Design the insulation for the straight middle of a copper busbar, 55 x 4 mm with 1 mm edge radii. Four such bars are clamped face to face at 400 V inside a steel casing that reaches 175 mm each way from mid-length, and the insulation must go on working in a fire at 950 °C. Thin is good, since heat has to leave through it. Beyond the straight, the bar's bends are taped by hand; that tape begins 140 mm from mid-length, and the two must overlap by 30 mm without a lump under the casing. The yearly need is 6,000.

Polymer films would burn away at 950 °C and leave bare bars pressed together, so I use mica tape. A moulded ceramic sleeve would survive too, but it would crack under the clamp. The tape is wound by machine along the straight, then varnished and stoved.

Ten layers of 0.125 mm make 1.25 mm, which puts 2.5 mm between the copper of neighbouring bars. The full build covers 140 mm each way from mid-length. For the next 30 mm it drops to 0.5 mm, four layers, so the hand tape can lie on top and bring the total back to 1.25 mm. The casing then clamps an even surface. The wrap ends at 170 mm, so the whole overlap sits inside the casing, where it is held tight. The inside follows the bar's rounded edges.

CAD program (OpenSCAD, mm):

```openscad
// Mica wrap.

$fn = 96;

BAR_T = 4;
BAR_W = 55;
BAR_EDGE_R = 1;
WRAP = 1.25;  // ten layers of mica tape, out to LAP_FROM each way from mid-length
// inside the casing, the hand tape laps over the wrap's thinner ends
LAP_FROM = 140;
LAP_L = 30;
LAP_T = 0.5;
eps = 0.01;

module bar_section(skin = 0) {
    offset(r = BAR_EDGE_R + skin)
        square([BAR_T - 2 * BAR_EDGE_R, BAR_W - 2 * BAR_EDGE_R], center = true);
}

module wrap() {
    difference() {
        union() {
            linear_extrude(height = 2 * LAP_FROM, center = true)
                bar_section(WRAP);
            linear_extrude(height = 2 * (LAP_FROM + LAP_L), center = true)
                bar_section(LAP_T);
        }
        linear_extrude(height = 2 * (LAP_FROM + LAP_L + eps), center = true)
            bar_section();
    }
}

wrap();
```
